A cast connector box is bolted to the back of a robot's base. This part keeps dust, splashes and oil out of the joint between them. The datum is the joint's centre.

- Box rim: 480 x 246 mm outside with 12 mm corners, and only 6 mm wide between the corners.
- Corner bosses reach inward to 209 mm across and 93 mm up from the centre.
- Four M8 screws at (±220, ±104) mm.
- Base side: a flat milled face that covers the whole rim.
- Cable glands and an earth terminal on the base stay within ±160 mm across and ±92 mm up, and must remain free.
- Gap between the two castings when tightened: 2.0 mm.
- The box comes off now and then for wiring.
- 400 a year, one to each robot.

The joint closes to 2.0 mm, so a 2.5 mm sheet is squeezed by 20%. NBR stands the oil and grease found round a robot's base.

The outside follows the box, 480 x 246 mm with 12 mm corners. The window is 410 x 200 mm with 20 mm corners. A strip as narrow as the 6 mm rim would be limp and hard to place over nearly half a metre. This frame is 35 mm wide at the ends and 23 mm along the top and bottom. It backs the four corner bosses and leaves the glands and the earth terminal free.

Four Ø9 holes let the M8 screws through and hold the gasket in place while the box is offered up. The part is flat with no fine detail, so a steel-rule die cuts it in one stroke.

CAD program (CadQuery, mm):

```python
"""Box gasket."""

import cadquery as cq


def corners(u, v):
    return [(u, v), (-u, v), (-u, -v), (u, -v)]


BOX_HALF = 240
BOX_SPOTS = corners(BOX_HALF - 20, 104)
BOX_SHEET = 2.5

window = (
    cq.Workplane("XY")
    .rect(2 * 205, 2 * 100)
    .extrude(BOX_SHEET)
    .edges("|Z")
    .fillet(20)
)

result = (
    cq.Workplane("XY")
    .rect(2 * BOX_HALF, 2 * 123)
    .extrude(BOX_SHEET)
    .edges("|Z")
    .fillet(12)
    .cut(window)
    .faces(">Z")
    .workplane(origin=(0, 0, BOX_SHEET))
    .pushPoints(BOX_SPOTS)
    .hole(9)
)
```
